The rear module of a rubble-search robot needs a cover over its electronics. Three are needed a year. Datum: the deck's top, on its centre line; y points to the joint, z up.

- Deck: x ±76.7, y -88.7 to 78.7, 3 mm thick, corners cut 7 mm. A foam strip, 3.6 x 1.5 mm, lies along its edge and wants squeezing by a third.
- Deck holes of 3.4 mm, open from below, at x ±30.5, y -63 and 69.
- Electronics and cables rise 55 mm.
- The joint enters at the front: x ±35, up to z 60. It ends at y 75, but for its motor's mount, x ±24, which reaches in to y 55. A foam tape, 4 x 1.5 mm, seals the gap round the joint and wants the same squeeze. From y 79 on, its bands and screw heads reach x ±38.7.
- The rear wall takes a camera (M22 barrel with a flat), a 19 mm push button, an SMA socket and, near the corners, two 12 mm lamps with 15 mm flanges.
- Tracks run under the deck's sides, from x 38.5 to 82.5 on each side, their tops at z -8. A tow plate, x ±35, passes out under the rear wall, its top at z -3.
- Stay within 172 mm width and z 80.
- Outdoors: dust, rain, knocks from concrete.

At three a year, a box with posts, ledges and an odd-shaped gate suits nylon powder printing in PA12. It is then sealed and painted.

The shell is 160 x 174 x 70 mm with 3 mm walls. Rounded top edges and bevelled ends slide off concrete instead of catching. Its skirt drops round the deck's edge to z -3, 5 mm above the tracks. That leaves no play over the tow plate, where a skirt printed 0.3 mm too deep could hold the posts off the deck: across x ±36 the rear wall must end at z -2.5 instead. An inner ledge stops 1 mm above the deck and squeezes the foam from 1.5 to 1 mm.

Four posts run from the roof to the deck over its holes. Each has a 4 mm hole for a threaded insert, so screws from below leave the outside smooth. The post behind the button is cut away on a 31 mm circle, which lets a box spanner reach the nut.

The lamps sit where the end is bevelled, so each gets a 16 mm boss, raised 3 mm, as a flat seat. The camera's hole has a flat to keep the picture upright. The gate is 72 mm wide, which leaves 1 mm round the joint for the foam tape, and widens to 78 mm for the joint's bands.

The model, in CadQuery:

```python
"""Tail shell. The origin lies on the floor, 88 mm below the deck's top; y points to the joint, z up."""

import math
import cadquery as cq

SHELL_W, SHELL_Z, SHELL_TOP, SHELL_R, BEVEL, WALL = 160, 85, 155, 13, 9, 3
BEVEL_BLEND = 4
FACE = 82
END_FACE = -92
PANEL_Z, LAMP_X, BUTTON_X, ANTENNA_X, LAMP_BOSS = 112, 70, -46, 47, 3
CAMERA_FLAT = 10.2
BUTTON_SPANNER = 31
DECK_T = 3
DECK_PLAY = 0.3
DECK_TOP = SHELL_Z + DECK_T
GASKET_W = 4
GASKET_GAP = 1
POST_X = 30.5
WEB_X, WEB_T = 19, 10  # the posts behind a panel are arched round its nuts
POSTS = [(s * POST_X, y) for s in (-1, 1) for y in (-63, 69)]  # the shell is screwed down from below, through the deck
TUB_Y1 = 75
CHEEK_TOP = 148
CHEEK_R = 35
CLOTH_IN = 3
STRAP_GATE = 39

FLOOR = cq.Plane.named("XY")
END_PANEL = cq.Plane.named("XZ", origin=(0, END_FACE, 0))  # x across, y up, z out of the free end


def rod(d, z0, z1, at=((0, 0),), plane=FLOOR):
    return cq.Workplane(plane).workplane(offset=z0).pushPoints(at).circle(d / 2).extrude(z1 - z0)


def slab(x0, x1, y0, y1, z0, z1):
    return (
        cq.Workplane("XY")
        .box(abs(x1 - x0), abs(y1 - y0), abs(z1 - z0))
        .translate(((x0 + x1) / 2, (y0 + y1) / 2, (z0 + z1) / 2))
    )


def hull(y0, y1, inset):
    """The shell's outer body, or with inset the room in it."""
    half = SHELL_W / 2 - inset
    body = (
        slab(-half, half, y0 + inset, y1 - inset, SHELL_Z - inset, SHELL_TOP - inset)
        .edges("|Y and >Z")
        .fillet(SHELL_R - inset)
        .faces("<Y or >Y")
        .edges()
        .filter(lambda e: e.Center().z > SHELL_Z + 1)
        .chamfer(BEVEL - 0.6 * inset)
    )
    if not inset:
        body = (
            body.edges()
            .filter(lambda e: abs(e.startPoint().y - e.endPoint().y) < 1e-4 and e.Center().z > SHELL_Z + 1)
            .fillet(BEVEL_BLEND)
        )
    return body


def plan(y0, y1, inset, z, height):
    """A plate with the shell's outline seen from above, drawn in by inset."""
    return (
        cq.Workplane("XY", origin=(0, (y0 + y1) / 2, z))
        .rect(SHELL_W - 2 * inset, y1 - y0 - 2 * inset)
        .extrude(height)
        .edges("|Z")
        .chamfer(BEVEL - 0.6 * inset)
    )


def shell(y0, y1):
    """Walls, the ledge over the gasket, and the gate for the joint with its collar."""
    ledge, reach, top = DECK_TOP + GASKET_GAP, CHEEK_R + GASKET_GAP, CHEEK_TOP + GASKET_GAP
    room = hull(y0, y1, WALL).cut(
        slab(-STRAP_GATE - WALL, STRAP_GATE + WALL, TUB_Y1, FACE, ledge, SHELL_TOP)
    )
    rim = plan(y0, y1, 1, ledge, 2.5).cut(plan(y0, y1, WALL + DECK_PLAY + GASKET_W, ledge, 2.5))
    return (
        hull(y0, y1, 0)
        .cut(room)
        .union(rim)
        .cut(slab(-reach, reach, FACE - 12, FACE + 1, SHELL_Z, top))
        .cut(slab(-STRAP_GATE, STRAP_GATE, FACE - CLOTH_IN - DECK_PLAY, FACE + 1, SHELL_Z, top))
    )


def posts(spanners):
    """From the roof down to the deck, each with an insert. spanners: x and diameter of the ways that stay free behind the panel's nuts."""
    part = rod(6, DECK_TOP, SHELL_TOP - 1, POSTS).union(rod(8.5, DECK_TOP, DECK_TOP + 10, POSTS))
    for x, y in POSTS[::2]:
        part = part.union(
            slab(
                math.copysign(WEB_X, x), x + math.copysign(3.5, x),
                y - WEB_T / 2, y + WEB_T / 2,
                DECK_TOP + 2, SHELL_TOP - 1,
            )
        )
    part = part.cut(rod(4, DECK_TOP, DECK_TOP + 7, POSTS))
    for x, d in spanners:
        part = part.cut(rod(d, 0, END_FACE, [(x, PANEL_Z)], END_PANEL))
    return part


def lamp_bosses(part):
    at = [(-LAMP_X, PANEL_Z), (LAMP_X, PANEL_Z)]
    return part.union(rod(16, -12, LAMP_BOSS, at, END_PANEL)).cut(rod(12.2, -22, LAMP_BOSS, at, END_PANEL))


def camera_hole(part, x):
    """M22, with a flat at the top."""
    return part.cut(rod(22.3, -WALL, 0, [(x, PANEL_Z)], END_PANEL)).union(
        slab(x - 6, x + 6, END_FACE, END_FACE + WALL, PANEL_Z + CAMERA_FLAT + 0.15, PANEL_Z + 12)
    )


def make_tail_shell():
    part = shell(END_FACE, FACE).union(posts([(BUTTON_X, BUTTON_SPANNER)]))
    part = lamp_bosses(part)
    part = camera_hole(part, 0)
    part = part.cut(rod(19.3, -WALL, 0, [(BUTTON_X, PANEL_Z)], END_PANEL))  # 19 mm push button
    part = part.cut(rod(6.6, -WALL, 0, [(ANTENNA_X, PANEL_Z)], END_PANEL))  # SMA socket
    return part


result = make_tail_shell()
```
